This shaft takes the torque of a gate operator's worm wheel to the pinion that drives the gate's rack, and lets the two be disconnected. It runs in oil up to its seal. Distances start at the shaft's front end.

- Bearing 20 × 12 mm at 0 to 12; bearing 25 × 15 mm at 112 to 127, which locates the shaft.
- Wheel, bore 22.2 mm, at 32 to 61.2; it must turn freely when disconnected.
- A key 56 long, 8 wide and 7 mm high along the shaft lies across it at 61.5 to 68.5, and slides 6.2 mm toward the pinion. A 6 mm rod from the front end pushes it; a spring of up to 60 N on 25 mm washers returns it.
- Seal lip on 30 mm diameter, at 128 to 135.
- Pinion, bore 25 mm, at 140 to 166, with an 8 × 22 mm key and an M12 end bolt.
- Load 18 Nm, and 600 N across the pinion's middle.
- 4,000 a year.

Bearings, wheel and spring go on from the front end, so the diameters step up from 20 to 22 to 25 mm and end at a 30 mm collar. The collar is the seal's running face and the stop for both the rear bearing and the pinion. Ahead of the rear bearing's seat the shaft is 0.04 mm under 25 mm, so the bearing slides over it and presses on only at its place.

An 8.1 mm slot right through the shaft guides the cross key, and a 6.5 mm bore leads the rod to it. The slot is the weakest section. Taking each half as a 16 × 8.4 mm bar, 18 Nm gives about 33 MPa in torsion, far below the yield of heat-treated 42CrMo4.

Two circlip grooves hold the wheel and the spring. The shaft ends 0.5 mm inside the pinion, so the bolt clamps the pinion and not the shaft.

It is turned from bar, milled, and ground on the journals.

The model, in FreeCAD:

```python
"""Output shaft, along z with the pinion's end up. Its front end is at z = -54; names ending in _Y are places along z."""

import FreeCAD as App
import Part
from FreeCAD import Vector

PITCH = {4: 0.7, 5: 0.8, 6: 1, 8: 1.25, 10: 1.5, 12: 1.75, 16: 1.5}
TAP_DEPTH = dict(case=13, flange=11.5, release=9.5, angle=16, tie=11.5, stud=13.5, lug=9, ear=12, vent=8, clutch=23.5, pinion=20, knob=10.5)
B6004 = (20, 42, 12, 27)
B6205 = (25, 52, 15, 33.6)
TIGHT, PLAY, FLOAT = 0.01, 0.04, 0.3  # on a bearing journal, off a running one, ahead of the wheel's hub
SHAFT_D = 25
FRONT_BEARING_Y, BACK_BEARING_Y, WHEEL_SEAT_D, SEAL_LAND_D = -54, 58, 22, 30
HUB_FRONT = -22
KEY_W = 8
KEY_H = 7
PINION_KEY_L = 22
KEY_Y = 7.5
KEY_TRAVEL = 6.3
KEY_SLOT = (KEY_Y + (KEY_H + KEY_TRAVEL) / 2, 22.5, KEY_W + 0.1)  # middle, length, width
SLOT_FLOOR = KEY_Y - 0.3
SHIM_T = 1
CLIP_T = 1.2
WHEEL_SHIM_Y = HUB_FRONT - FLOAT - SHIM_T  # the hub grows in hot oil
CLIP_GROOVES = [(WHEEL_SHIM_Y - CLIP_T - 0.1, 21), (BACK_BEARING_Y - CLIP_T - 0.1, 23.9)]  # DIN 471: start, diameter
PINION_Y = 86
PINION_W = 26
SHAFT_END = PINION_Y + PINION_W - 0.5
ROD_BORE = 6.5


def tapped(body, z, d, depth):
    """A blind thread, drilled three pitches deeper."""
    drilled = depth + 3 * PITCH[d]
    body = body.cut(Part.makeCylinder(d / 2, depth, Vector(0, 0, z - depth)))
    return body.cut(Part.makeCylinder((d - PITCH[d]) / 2, drilled, Vector(0, 0, z - drilled)))


def turned(profile):
    """Revolves a profile of (diameter, z) about z."""
    points = [Vector(d / 2, 0, z) for d, z in profile]
    face = Part.Face(Part.makePolygon(points + points[:1]))
    return face.revolve(Vector(0, 0, 0), Vector(0, 0, 1), 360)


def output_profile():
    front, back, wheel, pinion = B6004[0] + TIGHT, B6205[0] + TIGHT, WHEEL_SEAT_D - PLAY, SHAFT_D - 0.02
    shoulder, collar, land = FRONT_BEARING_Y + B6004[2], BACK_BEARING_Y + B6205[2], B6205[0] - PLAY  # the bearing slips over the key's land
    return [(B6004[0] - 2, FRONT_BEARING_Y), (front, FRONT_BEARING_Y + 1), (front, shoulder), (wheel, shoulder), (wheel, SLOT_FLOOR + 0.1), (land, SLOT_FLOOR + 0.1),
            (land, BACK_BEARING_Y), (back, BACK_BEARING_Y + 1), (back, collar), (SEAL_LAND_D - 1, collar), (SEAL_LAND_D, collar + 1), (SEAL_LAND_D, PINION_Y),
            (pinion, PINION_Y), (pinion, SHAFT_END - 1), (SHAFT_D - 2, SHAFT_END)]


def slot(x, z, length, width, depth):
    """A round-ended slot along z, centred on z, from x towards +x."""
    r = width / 2
    low, high = z - length / 2 + r, z + length / 2 - r
    edges = [
        Part.LineSegment(Vector(x, r, low), Vector(x, r, high)).toShape(),
        Part.Arc(Vector(x, r, high), Vector(x, 0, high + r), Vector(x, -r, high)).toShape(),
        Part.LineSegment(Vector(x, -r, high), Vector(x, -r, low)).toShape(),
        Part.Arc(Vector(x, -r, low), Vector(x, 0, low - r), Vector(x, r, low)).toShape(),
    ]
    return Part.Face(Part.Wire(edges)).extrude(Vector(depth, 0, 0))


shaft = turned([(0, FRONT_BEARING_Y), *output_profile(), (0, SHAFT_END)])
for y, d in CLIP_GROOVES:
    groove = Part.makeCylinder(SEAL_LAND_D / 2, CLIP_T + 0.1, Vector(0, 0, y))
    groove = groove.cut(Part.makeCylinder(d / 2, CLIP_T + 0.1, Vector(0, 0, y)))
    shaft = shaft.cut(groove)

shaft = shaft.cut(Part.makeCylinder(ROD_BORE / 2, KEY_Y - FRONT_BEARING_Y, Vector(0, 0, FRONT_BEARING_Y)))
shaft = tapped(shaft, SHAFT_END, 12, TAP_DEPTH["pinion"])

key_slot = slot(-SHAFT_D, *KEY_SLOT, 2 * SHAFT_D)
pinion_key_seat = slot(SHAFT_D / 2 - 4, (PINION_Y + SHAFT_END) / 2, PINION_KEY_L, KEY_W, KEY_H)  # DIN 6885 seat

result = shaft.cut(key_slot).cut(pinion_key_seat).removeSplitter()
Part.show(result)
```
